This piece carries a 3.5-inch drive (101.6 x 147 x 26.1 mm, 0.8 kg, 10 W) in a server's drive tray and earths it; 200,000 are needed a year. Measured from the drive's middle, connector end and underside, the drive's 6-32 flat-head screws (82 degrees) enter each side at 28.5 and 130.1 mm, 6.35 mm up, through plastic side rails that bear at 51.8 mm, are 1.3 mm thick there and have 4.9 mm holes countersunk outward; the rails must stay on when the tray is empty. The left rail's light channels, up to 19 mm high, need a cover from 5 to 135 mm. In front, a sill with its top at 4.25 mm runs from 151.8 to 154.8 mm, and two earth springs press back at 154.2 mm, 34 to 42 mm either side of the middle and 5 to 7.3 mm up. There is 1.5 mm of room under the drive, which needs air from below.

With 1.5 mm under the drive and an earth path to make, I choose 0.8 mm galvanised steel from a progressive die. The walls stand 102 apart. Their inner bends of 0.7 lift the drive's edges a little, so the holes are set for a drive 0.45 above the floor.

Each 4 mm hole has a collar with a 0.4 wall, flared 0.5 into the rail's countersink once the rail is on. It holds the rail without a drive, and the screw's head then presses on it. The left wall hangs on six arms 1.6 wide, so it can follow the drive's width.

The floor has slots 5 wide at a pitch of 7.4, which leaves webs of 2.4, three thicknesses. Two front tabs, 9.6 wide, step over the sill and turn up to meet the earth springs. At the rear, the right wall runs on and turns in 0.3 behind the drive, as an end stop. Walls of 22.5 to 26 cover the light channels.

CAD program (FreeCAD, mm):

```python
"""Pan."""

import FreeCAD as App
import Part
from FreeCAD import Vector
from math import copysign, radians, sin, tan

DRIVE_L, BAY_W = 147, 102
HOLE_YS, HOLE_UP, HOLE_D, HEAD_CONE = (28.5, 28.5 + 101.6), 6.35, 4, 82
PAN_T, PAN_R, PAN_REAR = 0.8, 0.7, 4.5
DRIVE_Z = PAN_T + 0.45  # the drive's base: its lower edges lie in the walls' bends, just above the floor
HOLE_Z = DRIVE_Z + HOLE_UP
FLOOR_X, PAN_OUT = BAY_W / 2 - PAN_R, BAY_W / 2 + PAN_T
WALL_FRONT = 135
WALL_TOP = [(PAN_REAR, 22.5, 2), (26, 22.5, 20), (49, 26, 20), (WALL_FRONT, 26, 3)]
COLLAR_H, COLLAR_T, COLLAR_NECK, FLARE = 1.3, PAN_T / 2, 0.5, 0.5
COLLAR_R, FLARE_SLOPE = (HOLE_D + COLLAR_T) / 2, tan(radians(HEAD_CONE / 2))
RELIEF_YS, RELIEF_L, RELIEF_Z = (41, 85.5, 130), 6.5, 1.8
SLOT_W, SLOT_L, SLOT_SHORT, COLUMNS = 5, 21.2, 12.4, 13
SLOT_X, SLOT_DX, SLOT_DY, SLOT_FRONT, SLOT_REAR = 1.7, 7.4, 23.6, 140.8, 7.4
PATCH_COLUMNS = (5, 6, 7)
LEDGE_X, ARM_W, ARM_ROOT, ARM_TIP, ARM_HEAD, ARM_GAP = -48.8, 1.6, -46, -47.2, 3.8, 2.6
LOBE_XS, LOBE_R = (SLOT_X - 40, SLOT_X + 40), 3.3
CARRIER_W, CARRIER_IN = 37, 1.5
TAB_X, TAB_W, TAB_TOP, TAB_GAP = 37, 9.6, 9.5, 0.6
STOP_Y, STOP_X, STOP_ZS = -0.3, 49, (12.5, 17.5)
RAIL_IN = 52
FRAME_FRONT = 154.8
SILL_Z = 5.5


def outline(corners):
    """A face through corners (u, v), or (u, v, radius) where they are rounded."""
    points = [Vector(*c[:2]) for c in corners]
    turns = []
    for corner, before, p, after in zip(corners, points[-1:] + points, points, points[1:] + points[:1]):
        if len(corner) == 3:
            radius = corner[2]
            back, on = (before - p).normalize(), (after - p).normalize()
            half = back.getAngle(on) / 2
            reach = radius / tan(half)
            middle = p + (back + on).normalize() * (radius / sin(half) - radius)
            turns.append((p + back * reach, middle, p + on * reach))
        else:
            turns.append((p,))
    edges = []
    for turn, following in zip(turns, turns[1:] + turns[:1]):
        if len(turn) == 3:
            edges.append(Part.Arc(*turn).toShape())
        edges.append(Part.LineSegment(turn[-1], following[0]).toShape())
    return Part.Face(Part.Wire(edges))


def ribbon(points, width, radius):
    """A band of even width along a line with rounded corners."""
    points = [Vector(*p) for p in points]
    ways = [(b - a).normalize() for a, b in zip(points, points[1:])]
    left, right = [], []
    for p, before, after in zip(points, ways[:1] + ways, ways + ways[-1:]):
        reach = width / 2 / (1 + before.dot(after))
        du, dv = -(before.y + after.y) * reach, (before.x + after.x) * reach
        turn = before.cross(after).z
        if abs(turn) < 1e-9:  # an end of the line
            left.append((p.x + du, p.y + dv))
            right.append((p.x - du, p.y - dv))
        else:
            half = copysign(width / 2, turn)
            left.append((p.x + du, p.y + dv, radius - half))
            right.append((p.x - du, p.y - dv, radius + half))
    return outline(left + right[::-1])


def upright(face, x, width):
    """A face drawn in (y, z), extruded from x along the x axis."""
    solid = face.extrude(Vector(0, 0, width))
    solid.Placement = App.Placement(Vector(x, 0, 0), App.Rotation(Vector(1, 1, 1), 120))
    return solid


def block(xs, ys, zs):
    """A block between two x, two y and two z."""
    return Part.makeBox(xs[1] - xs[0], ys[1] - ys[0], zs[1] - zs[0], Vector(xs[0], ys[0], zs[0]))


def around(middle, width):
    return middle - width / 2, middle + width / 2


def slot(x, rear, front):
    """A round-ended slot's face, along y."""
    left, right = around(x, SLOT_W)
    a, b = rear + SLOT_W / 2, front - SLOT_W / 2
    return Part.Face(Part.Wire([
        Part.LineSegment(Vector(right, a, 0), Vector(right, b, 0)).toShape(),
        Part.Arc(Vector(right, b, 0), Vector(x, front, 0), Vector(left, b, 0)).toShape(),
        Part.LineSegment(Vector(left, b, 0), Vector(left, a, 0)).toShape(),
        Part.Arc(Vector(left, a, 0), Vector(x, rear, 0), Vector(right, a, 0)).toShape(),
    ]))


def floor_slots():
    """Each air slot as (x, rear end, front end); the first column belongs to the left wall's arms."""
    slots = []
    for row in range(6):
        front = SLOT_FRONT - row * SLOT_DY
        rear = max(front - SLOT_L, SLOT_REAR)
        for column in range(1, COLUMNS):
            x = SLOT_X + (column - COLUMNS // 2) * SLOT_DX
            if column not in PATCH_COLUMNS or row in (0, 5):
                slots.append((x, rear, front))
            elif row == 4:
                slots.append((x, rear, rear + SLOT_SHORT))
    return slots


def arm_cuts():
    """The cut-outs that hang the left wall on six slim arms, which yield to the drive's width as its screws are tightened."""
    left, right = around(SLOT_X - COLUMNS // 2 * SLOT_DX, SLOT_W)
    cuts = []
    for row in range(1, 6):
        front = SLOT_FRONT - row * SLOT_DY
        rear, head, web = max(front - SLOT_L, SLOT_REAR), front - ARM_GAP, front + SLOT_DY - SLOT_L
        if row == 1:  # the foremost arm points backward
            onward = [(left + 2, front, 1), (left + 2, web, 1), (right, web, 1.8), (right, SLOT_FRONT, 2.4),
                      (left, SLOT_FRONT, 2.4), (left, web + 2, 1.5), (LEDGE_X, web + 2, 0.5)]
        else:
            onward = [(ARM_ROOT, front, 1), (ARM_TIP, head + SLOT_DY - ARM_HEAD, 0.5), (LEDGE_X, head + SLOT_DY - ARM_HEAD, 0.5)]
        cuts.append([(right, rear, 2), (right, front, 1.8), *onward, (LEDGE_X, head, 0.5),
                     (ARM_TIP + ARM_W, head, 1.5), (ARM_ROOT + ARM_W, rear, 2)])
    return cuts


def floor_edges():
    """The floor's rear and front edges, each from left to right."""
    head = SLOT_FRONT - 5 * SLOT_DY - ARM_GAP - ARM_HEAD
    rear = [(LEDGE_X, PAN_REAR, 0.8), (LEDGE_X, head, 0.5), (ARM_TIP, head, 0.5), (ARM_ROOT, PAN_REAR, 0.8)]
    for x in LOBE_XS:
        rear += [(x - LOBE_R - 0.2, PAN_REAR, 0.6), (x - LOBE_R + 0.4, PAN_REAR - LOBE_R, 3),
                 (x + LOBE_R - 0.4, PAN_REAR - LOBE_R, 3), (x + LOBE_R + 0.2, PAN_REAR, 0.6)]
    edge, head = SLOT_X - COLUMNS // 2 * SLOT_DX - SLOT_W / 2 - ARM_W, SLOT_FRONT - SLOT_L + 2 + ARM_HEAD
    a, b = around(SLOT_X, CARRIER_W)
    front = [(LEDGE_X, WALL_FRONT, 1.2), (LEDGE_X, head, 0.9), (edge, head, 0.9), (edge, DRIVE_L, 1), (a, DRIVE_L, 0.5),
             (a, DRIVE_L - CARRIER_IN, 0.5), (b, DRIVE_L - CARRIER_IN, 0.5), (b, DRIVE_L, 0.5),
             (FLOOR_X - 0.5, DRIVE_L, 1), (FLOOR_X - 0.5, WALL_FRONT, 0.4)]
    return rear, front


TAB_LINE = [(DRIVE_L - 1, PAN_T / 2), (DRIVE_L + PAN_R + PAN_T / 2, PAN_T / 2), (DRIVE_L + PAN_R + PAN_T / 2, SILL_Z + PAN_T / 2),
            (FRAME_FRONT - TAB_GAP - PAN_T / 2, SILL_Z + PAN_T / 2), (FRAME_FRONT - TAB_GAP - PAN_T / 2, TAB_TOP)]
STOP_LINE = [((BAY_W + PAN_T) / 2, PAN_REAR), ((BAY_W + PAN_T) / 2, STOP_Y - PAN_T / 2), (STOP_X, STOP_Y - PAN_T / 2)]


def collar_section(flared):
    """A collar's wall as (height, radius): straight from the die, or flared over the rail."""
    if flared:
        return ribbon([(0, COLLAR_R), (COLLAR_NECK, COLLAR_R), (COLLAR_NECK + FLARE / FLARE_SLOPE, COLLAR_R + FLARE)], COLLAR_T, COLLAR_T)
    return ribbon([(0, COLLAR_R), (COLLAR_H, COLLAR_R)], COLLAR_T, COLLAR_T)


flared = True

inner, (rear, front), collar = BAY_W / 2, floor_edges(), collar_section(flared)

# walls
pan = upright(outline([(PAN_REAR, PAN_T + PAN_R), *WALL_TOP, (WALL_FRONT, PAN_T + PAN_R)]), inner, PAN_T)
axis = Vector(FLOOR_X, PAN_REAR, PAN_T + PAN_R)
bend = (
    Part.makeCylinder(PAN_R + PAN_T, WALL_FRONT - PAN_REAR, axis, Vector(0, 1, 0))
    .cut(Part.makeCylinder(PAN_R, WALL_FRONT - PAN_REAR, axis, Vector(0, 1, 0)))
    .common(block((FLOOR_X, FLOOR_X + 5), (PAN_REAR, WALL_FRONT), (PAN_T + PAN_R - 5, PAN_T + PAN_R)))
)
pan = pan.fuse(bend)
for y in RELIEF_YS:
    pan = pan.cut(block((FLOOR_X, RAIL_IN), around(y, RELIEF_L), (0, RELIEF_Z)))
for y in HOLE_YS:
    base = Vector(PAN_OUT, y, HOLE_Z)
    pan = pan.fuse(collar.translated(base).revolve(base, Vector(1, 0, 0), 360))
for y in HOLE_YS:
    pan = pan.cut(Part.makeCylinder(HOLE_D / 2, PAN_T, Vector(inner, y, HOLE_Z), Vector(1, 0, 0)))
pan = pan.removeSplitter()

# tabs
tab = upright(ribbon(TAB_LINE, PAN_T, PAN_R + PAN_T / 2), TAB_X - TAB_W / 2, TAB_W)
tab = tab.makeFillet(1, [e for e in tab.Edges if e.BoundBox.ZMin > TAB_TOP - 0.01 and e.BoundBox.XLength < 0.01])
pan = pan.fuse(tab)
pan = pan.fuse(pan.mirror(Vector(0, 0, 0), Vector(1, 0, 0)))
stop = (
    ribbon(STOP_LINE, PAN_T, PAN_R + PAN_T / 2)
    .translated(Vector(0, 0, STOP_ZS[0]))
    .extrude(Vector(0, 0, STOP_ZS[1] - STOP_ZS[0]))
)
pan = pan.fuse(stop)

# floor
floor = outline(
    [(-FLOOR_X, PAN_REAR), *rear, (FLOOR_X, PAN_REAR), (FLOOR_X, WALL_FRONT), *front[::-1], (-FLOOR_X, WALL_FRONT)]
).extrude(Vector(0, 0, PAN_T))
openings = [outline(cut) for cut in arm_cuts()] + [slot(x, a, b) for x, a, b in floor_slots()]
floor = floor.cut([opening.extrude(Vector(0, 0, PAN_T)) for opening in openings])

result = pan.fuse(floor).removeSplitter()
Part.show(result)
```
